Encase a 10 kV transformer winding in a solid insulating body. It must pass 28 kV AC and 75 kV impulse, at class F temperatures.

The datum is the coil's centre. All ovals have half circles about two centres 60 in front and behind. The turns lie between radii 155 and 175.5 and end 212 above and below; glass mesh covers them, 5 thick inside and 2.5 outside. The bore, radius 150, locates on rubber hoods. The body is 480 high. Neighbouring coils stand 385 away, with cooling air between.

Brass inserts face forward. Two M10 terminals, 22 across and 35 long, have faces 283 out, at heights ±146; rubber boots grip a round seat there, 49 across. Six M8 taps, 16 across and 32 long, have faces 287 out: at 62.5, 12.5 and -37.5 in the left column, 37.5, -12.5 and -62.5 in the right, columns 50 apart.

Four pads press each end, 7.4 kN apiece, shared with the inner coil. 900 a year.

The body must fill every gap round the winding, as a void would discharge at 10 kV. So filled epoxy is cast under vacuum, with the coil upright in its mould. At 900 a year a proper mould pays.

The outside is an oval of radius 180. That puts 2 mm of resin over the outer mesh and leaves 385 - 360 = 25 for air between coils. At each end 28 mm of resin cover the winding's turns.

A boss in front, 104 wide and 270 out, houses the inserts and the winding's tails. Its flanks run tangent into the oval, so there is no inner corner to start a crack.

Terminals stand on cones 12 high, 49 to 51 across, as seats for the boots. Tap cones are 16 high and lengthen the surface path between two taps of a column from 34 to about 60. All cones taper, so the mould's front plate draws off forward. The inserts stand 1 mm proud, so that links bear on brass.

If a pad's whole force fell on this coil, it would give about 5 MPa.

CAD program (build123d, mm):

```python
"""HV casting."""

from functools import cache
from math import acos, atan2, cos, degrees, hypot, radians, sin, sqrt
from build123d import *

TAP_TURNS = 26
HV_STRIP = (3.15, 1.5)
COIL_H = 480
OVAL = 60
FLAT_BLEND = 10
HV_BORE_R = 150
HV_R, COIL_EDGE = 180, 3
BOSS_Y, BOSS_W = 270, 104
SECTION_GAP, BREAK_GAP, SECTION_IN, SECTION_OUT = 6, 16, 155, 175.5
SECTION_H = 46.5  # a layer is a helix, one strip higher than its turns: 14 x 3.27, and 0.7 of play
LAYER_TURNS, ENAMEL = 13, 0.12
SECTIONS = [(11, 0.25), (11, 0.25), (11, 0.25), (9, 0.7)]  # from the break to the line end: layers, and the DMD between them
SECTION_Z = [BREAK_GAP / 2 + k * (SECTION_H + SECTION_GAP) for k in range(len(SECTIONS))]
LAYER_T = HV_STRIP[1] + ENAMEL
OUTER_MESH_T, MESH_H, MESH_HOLE, MESH_PORE = 2.5, 460, 8, 5  # glass mesh on the mandrel and over the sections
COMB_R, COMB_W, COMB_SEAT, COMB_PITCH = 152, 10, 16, 43  # the resin fills a seat on both sides of its comb
TAIL_D = 5.5
TAIL_BARE_D = 4.4
TAIL_BEND = 4
LEAD_SOCKET = 5
TAIL_PITCH, TERMINAL_RUN_Y, TAP_RUN_Y = 14, 243.5, 247  # the tails' spacing, and where they run in the boss
TERMINAL_Z, TERMINAL_CONE = 146, (51, 49, 12)  # foot, top, height
TAP_PITCH, TAP_CONE = 50, (31, 24, 16)
TAPS = [((-1) ** (k + 1) * TAP_PITCH / 2, (2.5 - k) * TAP_PITCH / 2) for k in range(6)]  # the left column taps the upper half winding
PROUD = 1  # inserts stand out of the resin
TERMINAL_Y, TAP_Y = BOSS_Y + TERMINAL_CONE[2] + PROUD, BOSS_Y + TAP_CONE[2] + PROUD
TERMINAL_INSERT, TAP_INSERT = (10, 22, 35, 22), (8, 16, 32, 15)  # thread, diameter, length, thread depth
GROOVE_W = 4
GROOVE_DEPTH = 1.5
INSERT_END_R = 3
UP = (Align.CENTER, Align.CENTER, Align.MIN)
DOWN = (Align.CENTER, Align.CENTER, Align.MAX)
BOTH = (-1, 1)
FRONT = Rot(90, 0, 0)
Y_WAY = [0, 1, 0]
Z_WAY = [0, 0, 1]


def oval(r, flat=None):
    """A coil's outline, with a flat at y = flat on the LV side."""
    with BuildSketch() as outline:
        SlotCenterToCenter(2 * OVAL, 2 * r, rotation=90)
        if flat:
            with Locations((0, flat)):
                Rectangle(2 * r, r, align=(Align.CENTER, Align.MIN), mode=Mode.SUBTRACT)
            fillet(outline.vertices().group_by(Axis.Y)[-1], FLAT_BLEND)
    return outline.sketch


def radial(angle, r, way=-1):
    """On the oval's end toward way, angle from its middle toward +x; x points outward."""
    return Pos(0, way * OVAL, 0) * Rot(0, 0, way * (90 - angle)) * Pos(r, 0, 0)


def flank_angle(r, width, reach):
    """Where the flank from a raised flat meets the oval, in degrees from the flat's middle."""
    return degrees(atan2(width / 2, reach - OVAL) + acos(r / hypot(width / 2, reach - OVAL)))


def nosed_oval(r, width, reach, way=-1):
    """A coil's outline with a raised flat at y = way x reach, and straight flanks."""
    a = radians(flank_angle(r, width, reach))
    x, y = r * sin(a), way * (OVAL + r * cos(a))
    with BuildSketch() as outline:
        with BuildLine():
            Polyline((-x, y), (-width / 2, way * reach), (width / 2, way * reach), (x, y))
            for s in BOTH:
                TangentArc((s * r, way * OVAL), (s * x, y), tangent=(0, way))
                Line((s * r, way * OVAL), (s * r, -way * OVAL))
            ThreePointArc((-r, -way * OVAL), (0, -way * (OVAL + r)), (r, -way * OVAL))
        make_face()
    return outline.sketch


@cache
def ring(bore, d, length):
    with BuildPart() as part:
        Cylinder(d / 2, length, align=UP)
        if bore:
            Hole(bore / 2)
    return part.part


def cross_holes(d, places):
    """Circles at (x, z), to be cut along y."""
    with BuildSketch(Plane.XZ) as circles:
        with Locations(*places):
            Circle(d / 2)
    return circles.sketch


def oval_tube(outside, inside, height=COIL_H):
    with BuildPart() as part:
        extrude(outside, height / 2, both=True)
        extrude(inside, height / 2, both=True, mode=Mode.SUBTRACT)
    return part.part


@cache
def insert_body(size):
    """Its face is z = 0. A groove and a knurl anchor it in the resin, and its buried end is rounded against the field."""
    _, d, length, _ = size
    with BuildPart() as part:
        Cylinder(d / 2, length, align=DOWN)
        fillet(part.edges().sort_by(Axis.Z)[0], INSERT_END_R)
        with BuildSketch(Plane.XZ):
            with Locations((d / 2, -length / 2)):
                Rectangle(2 * GROOVE_DEPTH, GROOVE_W)
        revolve(axis=Axis.Z, mode=Mode.SUBTRACT)
    return part.part


TERMINAL_FACES = [Pos(0, -TERMINAL_Y, z) * FRONT for z in (TERMINAL_Z, -TERMINAL_Z)]
TAP_FACES = [Pos(x, -TAP_Y, z) * FRONT for x, z in TAPS]
HALVES = (Rot(0, 0, 0), Rot(0, 180, 0))  # upper, lower
COMBS = [radial(k * COMB_PITCH, COMB_R, way) for way in BOTH for k in range(-2, 3) if k or way > 0]  # none where the tails come out
FIRST_LAYER_R, LAST_LAYER_R = SECTION_IN + LAYER_T / 2, SECTION_OUT - LAYER_T / 2
TAP_STEP_R = TAP_TURNS // LAYER_TURNS * (LAYER_T + SECTIONS[0][1])
TAP_EXITS = [(TAPS[2][0] + (k - 1) * TAIL_PITCH, LAST_LAYER_R - k * TAP_STEP_R) for k in range(3)]  # x, radius
LINE_EXIT = (TAPS[2][0], FIRST_LAYER_R)


@cache
def hv_sections():
    """In each gap the strip crosses from the outside of one section to the bore of the next"""
    t, middle = HV_STRIP[1] / 2, SECTION_GAP / 2
    first, last = -OVAL - FIRST_LAYER_R, -OVAL - LAST_LAYER_R
    edges = [[(first + s * t, -SECTION_GAP), (first + s * t, s * t - middle), (last + s * t, s * t - middle), (last + s * t, 0)][::s] for s in (1, -1)]
    with BuildPart() as part:
        with BuildSketch(*[Plane.XY.offset(z) for z in SECTION_Z]):
            add(oval(SECTION_OUT))
            add(oval(SECTION_IN), mode=Mode.SUBTRACT)
        extrude(amount=SECTION_H, dir=Z_WAY)
        with BuildSketch(Plane.YZ):
            with Locations(*[(0, z) for z in SECTION_Z[1:]]):
                Polygon(*edges[0], *edges[1], align=None)
        extrude(amount=HV_STRIP[0] / 2, both=True)
    return part.part


def tail(x, r, face_z, way, run_y, back):
    """It leaves a section's face along way, at (x, radius r), and runs clear of the layers to an insert's back. The doubled strip is drawn round"""
    y, z = -OVAL - sqrt(r * r - x * x), face_z + way * BREAK_GAP / 2
    start = (x, y, z)
    with BuildPart() as part:
        with BuildLine():
            FilletPolyline(start, (x, -run_y, z), (back[0], -run_y, back[2]), back, radius=TAIL_BEND)
        with BuildSketch(Plane(start, z_dir=Y_WAY)):
            Circle(TAIL_D / 2)
        sweep()
        with Locations(Pos(x, y, (face_z + z) / 2) * Rot(0, 0, degrees(atan2(x, -y - OVAL)))):
            Box(*HV_STRIP, BREAK_GAP / 2)
        with Locations(Pos(back) * FRONT):
            Cylinder(TAIL_BARE_D / 2, LEAD_SOCKET, align=UP)
    return part.part


def hv_half(taps):
    """Half a winding with its break at z = 0; taps (x, z) take its end and its two steps"""
    with BuildPart() as part:
        add(hv_sections())
        add(tail(*LINE_EXIT, SECTION_Z[-1] + SECTION_H, 1, TERMINAL_RUN_Y, (0, TERMINAL_INSERT[2] - TERMINAL_Y, TERMINAL_Z)))
        for place, (x, z) in zip(TAP_EXITS, taps):
            add(tail(*place, SECTION_Z[0], -1, TAP_RUN_Y, (x, TAP_INSERT[2] - TAP_Y, z)))
    return part.part


@cache
def make_upper_hv_winding():
    return hv_half(TAPS[::2])


@cache
def make_lower_hv_winding():
    """It is fitted turned over."""
    return hv_half(TAPS[::2][::-1])


def make_spacer_comb():
    """Its back, x = 0, is let into the inner mesh, flush with the bed. Its teeth part the sections"""
    with BuildPart() as part:
        with BuildSketch():
            with Locations((-COMB_R, 0)):
                Circle(SECTION_OUT)
                Circle(COMB_R, mode=Mode.SUBTRACT)
            Rectangle(COMB_R, COMB_W, mode=Mode.INTERSECT)
        extrude(amount=MESH_H / 2, both=True)
        with Locations(*[(-COMB_R, 0, level) for z in SECTION_Z for level in (z, -z - SECTION_H)]):
            add(ring(2 * SECTION_IN, 2 * HV_R, SECTION_H), mode=Mode.SUBTRACT)
    return part.part


@cache
def make_inner_mesh():
    """The sections' bed, 5 thick all round: one closed layer on the mandrel, and a second between the combs' backs. The resin soaks it"""
    with BuildPart() as part:
        with BuildSketch():
            add(oval(SECTION_IN))
            with Locations(*COMBS):
                Rectangle(COMB_W, COMB_SEAT, mode=Mode.SUBTRACT)
            add(oval(COMB_R))
            add(oval(HV_BORE_R), mode=Mode.SUBTRACT)
        extrude(amount=MESH_H / 2, both=True)
    return part.part


@cache
def make_outer_mesh():
    """It runs unbroken round every section. The tails pass through small holes in the break and beyond the end sections"""
    tails = [(LINE_EXIT[0], SECTION_Z[-1] + SECTION_H + BREAK_GAP / 2), *[(x, 0) for x, _ in TAP_EXITS]]
    gaps = [0, *[s * (z - SECTION_GAP / 2) for z in SECTION_Z[1:] for s in BOTH]]
    with BuildPart() as part:
        add(oval_tube(oval(SECTION_OUT + OUTER_MESH_T), oval(SECTION_OUT), MESH_H))
        extrude(cross_holes(MESH_HOLE, [(s * x, s * z) for x, z in tails for s in BOTH]), BOSS_Y, mode=Mode.SUBTRACT)
        # The resin runs through the open weave into the gaps between the sections; one opening a bay is drawn
        with Locations(*[comb * Pos(SECTION_OUT - COMB_R, COMB_W, z) * Rot(0, 90, 0) for comb in COMBS for z in gaps]):
            Cylinder(MESH_PORE / 2, 3 * OUTER_MESH_T, mode=Mode.SUBTRACT)
    return part.part


with BuildPart() as part:
    extrude(nosed_oval(HV_R, BOSS_W, BOSS_Y), COIL_H / 2, both=True)
    fillet(part.edges().filter_by(Axis.Z).group_by(Axis.Y)[0], 2 * COIL_EDGE)
    fillet(part.edges().filter_by(Plane.XY), COIL_EDGE)
    extrude(oval(HV_BORE_R), COIL_H / 2, both=True, mode=Mode.SUBTRACT)
    for faces, (foot, top, height), size in ((TERMINAL_FACES, TERMINAL_CONE, TERMINAL_INSERT), (TAP_FACES, TAP_CONE, TAP_INSERT)):
        with Locations(*faces):
            with Locations((0, 0, -PROUD)):
                Cone(foot / 2, top / 2, height, align=DOWN)
            add(insert_body(size), mode=Mode.SUBTRACT)
    for half, winding in zip(HALVES, (make_upper_hv_winding(), make_lower_hv_winding())):
        with Locations(half):
            add(winding, mode=Mode.SUBTRACT)
    add([make_inner_mesh(), make_outer_mesh()], mode=Mode.SUBTRACT)
    add([place * make_spacer_comb() for place in COMBS], mode=Mode.SUBTRACT)

result = part.part
```
